A 36 g toy quadcopter stands on four points, one below each motor. Each needs a small foot that does not slip or scratch a table.

Heights are from the ground, on the motor's axis:
- The pod's underside is at 1.4 mm and 5.6 mm across.
- Its floor is 1.15 mm thick, with a 1.7 mm hole through the middle.
- The motor begins at 4.2 mm, and its two leads bend sideways in the space above the floor.
- Standing load is 9 g a foot; landings are harder.
- The foot must stay on when it is dragged across a carpet.
- 400,000 a year are needed.

Grip, quiet landings and a plain hole to hold on to all point to a soft material, so the foot is moulded in TPE. It is a low cone, 1.4 mm high, that widens from 4.6 mm to the pod's 5.6 mm, with its lower edge rounded so that it does not catch on carpet.

A 1.7 mm stud fills the hole in the floor. Above it a barb widens to 2.4 mm and bears on the floor's upper side. Being soft, it squeezes through the hole on assembly and also strips out of the mould without a slide. The head is only 0.5 mm high, so 1.15 mm remains below the motor for the leads to bend.

CAD program (CadQuery, mm):

```python
"""Foot."""

import cadquery as cq

TOE_R = 2.8
TOE_Z = 1.4
TOE_FLOOR_Z = 2.55
FOOT_R, FOOT_STUD, FOOT_BARB = 2.3, 1.7, 0.35

stud, head = FOOT_STUD / 2, TOE_FLOOR_Z  # a barbed stud snaps through the pod's floor

result = (
    cq.Workplane("XZ")
    .polyline([
        (0, 0),
        (FOOT_R, 0),
        (TOE_R, TOE_Z),
        (stud, TOE_Z),
        (stud, head),
        (stud + FOOT_BARB, head),
        (stud + FOOT_BARB, head + 0.15),
        (stud - 0.2, head + 0.5),
        (0, head + 0.5),
    ])
    .close()
    .revolve(360, (0, 0), (0, 1))
    .faces("<Z")
    .edges()
    .fillet(0.6)
)
```
